The underside of a drone's pod ends in a flat triangle behind the rear bulkhead. This part closes it.

Datum: the tail point; u forward along the centre line, x across.

- The pod's edges run from the tail point to x = ±282 at u = 1,214, where the next panel begins on the bulkhead's foot flange.
- Edge strips inside: 11 rivets a side, 26 mm in from the pod's edge and 100 mm apart, the first 203 mm from the tail point. Each strip has a round bend at the pod's edge, and ends 150 mm from the tail point.
- Tail tip: a plastic block inside the skin from u = 20 to 138, glued to this part. Its blunt sides stand 3 mm inside the pod's edge.
- Bulkhead flange: six rivets at u = 1,205, 72 mm apart. Rivets are 3.2 mm.
- The roots of two legs, 30 mm across, pass through at x = ±205, u = 1,169, sloping outward at about 45°. They flex in landings and must not rub.
- Hands touch the edges.
- Outdoor use; low mass matters; 20 a year.

Skin this size is mostly area, so thickness sets its mass. A 0.5 mm sheet of 6061-T6 covers it with under 0.5 kg. It carries load only in its own plane, between rivets 100 mm apart, and it will dent if leaned on. Laser cutting makes the outline and all 28 rivet holes in one go, and a flat part needs no tool.

The long edges stop 9 mm inside the pod's edge. A hand then meets the strip's round bend first, or at the tail the plastic tip's blunt side, with the cut edge set back behind it. The edges are also rounded by hand before painting, because the sheet is too large and thin to tumble. At the front I leave 0.5 mm to the joint line, so the two panels can't overlap.

The legs cross the sheet aslant, so round holes would rub. Each opening is an oval of about 50 × 35 mm, which leaves 2.5 mm round the leg's root.

The model, in CadQuery:

```python
"""Tail belly panel.

The origin is the pod's nose point and y runs aft, so u = 3775 - y. The outer face is z = 0, and z points into the pod.
"""

import math
import cadquery as cq

nose_y, nose_z, pod_pitch = -1310, 132, 18
pod_length, corner_station, pod_half_width = 3775, 1040, 635
skin_t = 0.5
belly_gap = 12
rivet_hole = 3.3
rivet_pitch = 100
first_rivet, last_rivet = 105, 2605  # along the rear chine, from the pod's corner
chine_line = 26
leg_d = 32
rear_leg_x = (205, 1165)
spigot_flat = 14
leg_plate_t = 5
rear_web_y = 1150
rear_web_lean = 11.5


def sin(degrees):
    return math.sin(math.radians(degrees))


def cos(degrees):
    return math.cos(math.radians(degrees))


def tan(degrees):
    return math.tan(math.radians(degrees))


rear_web_station = (rear_web_y - nose_y) / cos(pod_pitch)
splice_station = rear_web_station - 26
chine_angle = math.degrees(math.atan2(pod_half_width, pod_length - corner_station))

# The belly behind its splice on the rear bulkhead
tip = pod_length - (belly_gap - 3) / sin(chine_angle)
front_edge = splice_station + 0.5
half = (tip - front_edge) * tan(chine_angle)
part = (
    cq.Workplane("XY")
    .polyline([(0, tip), (-half, front_edge), (half, front_edge)])
    .close()
    .extrude(skin_t)
    .edges("|Z")
    .fillet(1.5)
)

# The ovals that the legs need in a sheet that they pass aslant
web_angle = 90 + rear_web_lean - pod_pitch  # between the bulkhead and the belly
leg_station = rear_web_station + (leg_plate_t + spigot_flat) / sin(web_angle)
leg_height = nose_z + leg_station * sin(pod_pitch)  # from the ground to the belly
leg_drop = leg_height / cos(rear_web_lean) * sin(web_angle)  # the same leg, square to the belly
slope_x = (rear_leg_x[0] - rear_leg_x[1]) / leg_drop
slope_y = 1 / tan(web_angle)
leg_x = rear_leg_x[0] + slope_x * skin_t / 2
leg_y = leg_station + slope_y * skin_t / 2
minor = leg_d / 2 + 1.5
major = minor * math.sqrt(1 + slope_x ** 2 + slope_y ** 2)
turn = math.degrees(math.atan2(slope_y, slope_x))
for side in (1, -1):
    part = (
        part.moveTo(side * leg_x, leg_y)
        .ellipse(major, minor, rotation_angle=side * turn)
        .cutBlind(skin_t)
    )

# Holes for the chine and splice rivets
chine_rivets = [
    (
        pod_half_width - s * sin(chine_angle) - chine_line * cos(chine_angle),
        corner_station + s * cos(chine_angle) - chine_line * sin(chine_angle),
    )
    for s in range(first_rivet, last_rivet + 1, rivet_pitch)
]
belly_rivets = [(side * x, y) for x, y in chine_rivets if y >= splice_station for side in (1, -1)]
splice_rivets = [(x, splice_station + 9) for x in range(-180, 181, 72)]
part = part.pushPoints(belly_rivets + splice_rivets).circle(rivet_hole / 2).cutBlind(skin_t)

result = part
```
